- First reduction wheel between the motor and the main shaft of a transfer switch.
- It meshes with a pinion of 12 teeth, module 0.8, 20°, profile shift +0.3, at 29.6 mm between centres.
- Datum: the face of a 14 mm collar on the wheel's shaft. The pinion's teeth lie from 5 to 15 mm beyond it, and a bearing's flange begins at 15.8 mm.
- Shaft seat: 10.03 mm in diameter, with a 3 x 3 x 12 mm parallel key from 1 to 13 mm, sunk 1.8 mm.
- A side wall stands 26.5 mm from the shaft's axis.
- Torque: a slip coupling limits the pinion to 1.1 N m, in both directions. The motor turns at 2,000 rpm in bursts of a few seconds.
- Greased, in air up to 50 °C, for 5,000 changeovers.
- One to a switch: 1,500 a year.

The centre distance fixes the teeth: 2 x 29.6 / 0.8 = 74 in all, so this wheel has 62 and reduces 5.17 : 1. It is turned and hobbed in 42CrMo4.

The pinion's shift of +0.3 keeps its 12 teeth from being undercut. This wheel has −0.3, so the centre distance stays at 29.6 mm. Its tip diameter is then 50.7 mm, which leaves 1.2 mm to the side wall.

The toothed rim is 8 mm wide and lies from 6 to 14 mm beyond the collar, inside the pinion's length. The tooth force is 1.1 N m / 4.8 mm = 229 N.

A rim 8 mm wide would not cover a 12 mm key. A hub 22 mm in diameter adds 6 mm toward the collar, so the bore is 14 mm long and holds the whole key. The wheel's 5.7 N m load the key with 1,140 N, or about 105 N/mm² on 9 x 1.2 mm.

The bore is 10 mm, a press fit on the seat, and the keyway is 1.4 mm deep.

The model, in build123d:

```python
"""Fast wheel. z = 0 is the rim's face 14 mm beyond the collar, and z runs toward the collar, which the hub meets at z = 14."""

from collections import namedtuple
from math import acos, cos, degrees, radians, sin, tan
from build123d import *

def sizes(**named):
    """The sizes of one feature, by name."""
    return namedtuple("Sizes", named)(**named)


def polar(r, angle, about=(0, 0), aside=0):
    a = radians(angle)
    return about[0] + r * cos(a) - aside * sin(a), about[1] + r * sin(a) + aside * cos(a)


LEAD = 0.5
FAST = sizes(module=0.8, pinion=12, wheel=62, width=8, h=187)
SLOW = sizes(module=1, pinion=12, wheel=63, width=8, h=153)
FINAL = sizes(module=1.5, pinion=12, wheel=42, width=12, h=172)
STAGES = [FAST, SLOW, FINAL]
SHIFT = 0.3
BACKLASH = 0.05
WHEEL_HUB = sizes(d=22, length=6)
FAST_SEAT, SLOW_SEAT = sizes(d=10, key=3, keyseat=1.8, keyway=1.4), sizes(d=12, key=4, keyseat=2.5, keyway=1.8)  # DIN 6885
WHEEL_SEATS = [FAST_SEAT, SLOW_SEAT]
SIDES = (1, -1)


def level(z, down=False):
    """A sketch plane at height z; one that looks down has its y reversed."""
    return Plane((0, 0, z), (1, 0, 0), (0, 0, -1 if down else 1))


def patch(x0, x1, y0, y1, radius=0, mode=Mode.ADD):
    """A rectangle between its edges."""
    with Locations(((x0 + x1) / 2, (y0 + y1) / 2)):
        if radius:
            RectangleRounded(abs(x1 - x0), abs(y1 - y0), radius, mode=mode)
        else:
            Rectangle(abs(x1 - x0), abs(y1 - y0), mode=mode)


def outline(points, mode=Mode.ADD):
    """A polygon, whichever way its corners run."""
    area = sum(a[0] * b[1] - b[0] * a[1] for a, b in zip(points, points[1:] + points[:1]))
    Polygon(*(points if area > 0 else points[::-1]), align=None, mode=mode)


def turned(start, *steps, lead=0, edges=0):
    """Round steps (diameter, end) along z, with a lead-in at both ends. With edges, shoulders are chamfered and low steps tapered."""
    points, z = [], start
    for d, end in steps:
        r, rise = d / 2, d / 2 - points[-1][0] if points else 0
        shoulder = abs(rise) > 3 * edges
        if edges and rise > 0:
            points += [(r - edges, z), (r, z + edges), (r, end)] if shoulder else [(r, z + 2 * rise), (r, end)]
        elif edges and rise < 0:
            points[-1:] = [(r - rise, z - edges), (r - rise - edges, z), (r, z), (r, end)] if shoulder else [(r - rise, z + 2 * rise), (r, z), (r, end)]
        else:
            points += [(r, z), (r, end)]
        z = end
    if lead:
        first, last = points[0][0], points[-1][0]
        points = [(first - lead, start), (first, start + lead), *points[1:-1], (last, z - lead), (last - lead, z)]
    with BuildSketch(Plane.XZ) as half:
        outline([(0, start), *points, (0, z)])
    revolve(half.sketch, Axis.Z)


def teeth(module, count, shift, z):
    """A spur gear's outline at height z, 20 degree involute, with a tooth on +x."""
    pitch = module * count / 2
    base, tip, root = pitch * cos(radians(20)), pitch + module * (1 + shift), pitch - module * (1.25 - shift)
    involute = lambda r: degrees(tan(acos(base / r)) - acos(base / r))
    half = 90 / count + degrees((shift * module * tan(radians(20)) - BACKLASH / 2) / pitch) + involute(pitch)
    foot = max(base, root)
    flank = [(r, half - involute(r)) for r in (foot + (tip - foot) * k / 4 for k in range(5))]
    sides = [[polar(r, side * angle) for r, angle in flank] for side in SIDES]
    with BuildSketch() as tooth:
        with BuildLine():
            for points in sides:
                Spline(*points)
            ThreePointArc(sides[0][-1], (tip, 0), sides[1][-1])
            Polyline(sides[0][0], polar(root - 1, flank[0][1]), polar(root - 1, -flank[0][1]), sides[1][0])
        make_face()
    with BuildSketch(level(z)) as gear:
        Circle(root)
        with PolarLocations(0, count):
            add(tooth.sketch)
    return gear.sketch


stage = 0

module, _, count, width, _ = STAGES[stage]
seat, key, _, keyway = WHEEL_SEATS[stage]
with BuildPart() as part:
    extrude(teeth(module, count, -SHIFT, 0), width)
    turned(0, (WHEEL_HUB.d, width + WHEEL_HUB.length), lead=LEAD)
    with BuildSketch():
        Circle(seat / 2)
        patch(0, seat / 2 + keyway, -key / 2, key / 2)
    extrude(amount=width + WHEEL_HUB.length, mode=Mode.SUBTRACT)

result = part.part
```
